Needed 400 times a year, this wheel drives the hollow input of an arm's first-axis reducer at up to 750 rpm, with peaks of 540 N m, in a greased space. Taking heights from the input's flange face, that flange is Ø176 with a Ø99.96 spigot 7 high and eight M8 threads on a 156 circle, and the driving pinion, 24 teeth of module 2.5, runs 160 mm off the axis with its teeth from −12 to +20. A ball bearing, 100 × 125 × 13, must steady the wheel from +35 to +48; a fixed Ø80 pipe passes through the middle, and the space round the teeth is Ø279 with its ceiling at +28.

Centre distance and pinion fix the teeth: 2 × 160 / 2.5 − 24 = 104, with a tip diameter of 265. The peak puts 540 / 0.13 = 4.2 kN on a tooth. At 28 mm of face width that bends it to about 130 MPa, easy for 42CrMo4.

The blank is turned and then hobbed; the hub is far smaller than the root circle, so the hob runs clear. A Ø225 recess lets the wheel drop 10 mm over the input's flange. That puts the teeth level with the pinion and well under the ceiling.

The screws' heads are sunk 8 mm into the 18 mm web. Above it a Ø106 hub ends in a shoulder and a journal 0.02 mm over 100, because the inner ring turns under the load and must not creep. The Ø84 bore leaves 2 mm all round the pipe.

The part in CadQuery (millimetres):

```python
"""Centre gear, drawn about Z. The input's flange face, from which the brief takes its heights, lies at z = 422."""

import math
import cadquery as cq

CLEARANCE = {8: 9}
COUNTERBORE = {8: 14}
PRESS = 0.02
EDGE = 0.5  # chamfer on turned edges


def polar(radius, angle):
    return radius * math.cos(math.radians(angle)), radius * math.sin(math.radians(angle))


J1_WHEEL = (2.5, 104, 0.08)  # module, count, backlash


def tip(teeth):
    module, count, _ = teeth
    return module * (count + 2)


BEARINGS = {"61820": (100, 125, 13)}  # bore, outside, width
BEARING_BORE, _, BEARING_WIDTH = BEARINGS["61820"]
J1_GEAR_LEVEL = 412
J1_GEAR_WIDE = 28
J1_GEAR_SEAT, J1_GEAR_TOP, J1_GEAR_PILOT, J1_INPUT_BORE = J1_GEAR_LEVEL + 10, J1_GEAR_LEVEL + J1_GEAR_WIDE, 100, 84
J1_HUB_D, J1_BEARING_AT = 106, 457  # the centre gear's hub, up to its bearing
J1_HUB_TOP = J1_BEARING_AT + BEARING_WIDTH


def half_tooth(teeth, radius):
    """Half the angle of an involute tooth at a radius, in degrees; pressure angle 20."""
    module, count, backlash = teeth
    pitch = module * count / 2
    involute = lambda a: math.tan(a) - a
    pressure = math.acos(min(pitch * math.cos(math.radians(20)) / radius, 1))
    return math.degrees((math.pi * module / 2 - backlash) / (2 * pitch) + involute(math.radians(20)) - involute(pressure))


def tooth_gaps(teeth, start, end):
    """Involute gaps, with a tooth on +X."""
    m, count, _ = teeth
    pitch, gap = m * count / 2, 180 / count
    flank = [(r, gap - half_tooth(teeth, r)) for r in (pitch - 1.25 * m, pitch, pitch + 1.2 * m)]
    gaps = cq.Workplane("XY", origin=(0, 0, start))
    for k in range(count):
        up, down = ([polar(r, (2 * k + 1) * gap + s * a) for r, a in flank] for s in (1, -1))
        gaps = (
            gaps.moveTo(*down[0])
            .threePointArc(down[1], down[2])
            .lineTo(*up[2])
            .threePointArc(up[1], up[0])
            .close()
        )
    return gaps.extrude(end - start)


# (radius, level) points of the turned contour
tip_r, hub_r, seat_r = tip(J1_WHEEL) / 2, J1_HUB_D / 2, (BEARING_BORE + PRESS) / 2
recess_r, pilot_r, bore_r = 225 / 2, J1_GEAR_PILOT / 2, J1_INPUT_BORE / 2
outer = [
    (tip_r - EDGE, J1_GEAR_LEVEL),
    (tip_r, J1_GEAR_LEVEL + EDGE),
    (tip_r, J1_GEAR_TOP - EDGE),
    (tip_r - EDGE, J1_GEAR_TOP),
    (hub_r, J1_GEAR_TOP),
    (hub_r, J1_BEARING_AT - EDGE),
    (hub_r - EDGE, J1_BEARING_AT),
    (seat_r, J1_BEARING_AT),
    (seat_r, J1_HUB_TOP - EDGE),
    (seat_r - EDGE, J1_HUB_TOP),
]
bore = [
    (recess_r + EDGE, J1_GEAR_LEVEL),
    (recess_r, J1_GEAR_LEVEL + EDGE),
    (recess_r, J1_GEAR_SEAT),
    (pilot_r + EDGE, J1_GEAR_SEAT),
    (pilot_r, J1_GEAR_SEAT + EDGE),
    (pilot_r, J1_GEAR_SEAT + 10),
    (bore_r + EDGE, J1_GEAR_SEAT + 10),
    (bore_r, J1_GEAR_SEAT + 10 + EDGE),
    (bore_r, J1_HUB_TOP - EDGE),
    (bore_r + EDGE, J1_HUB_TOP),
]

part = cq.Workplane("XZ").polyline(outer + bore[::-1]).close().revolve(360, (0, 0, 0), (0, 1, 0))
part = part.cut(tooth_gaps(J1_WHEEL, J1_GEAR_LEVEL, J1_GEAR_TOP))

# Clearance holes for screws, with a counterbore
result = (
    part.copyWorkplane(cq.Workplane("XY", origin=(0, 0, J1_GEAR_TOP)))
    .polarArray(78, 0, 360, 8)
    .cboreHole(CLEARANCE[8], COUNTERBORE[8], 8)
)
```
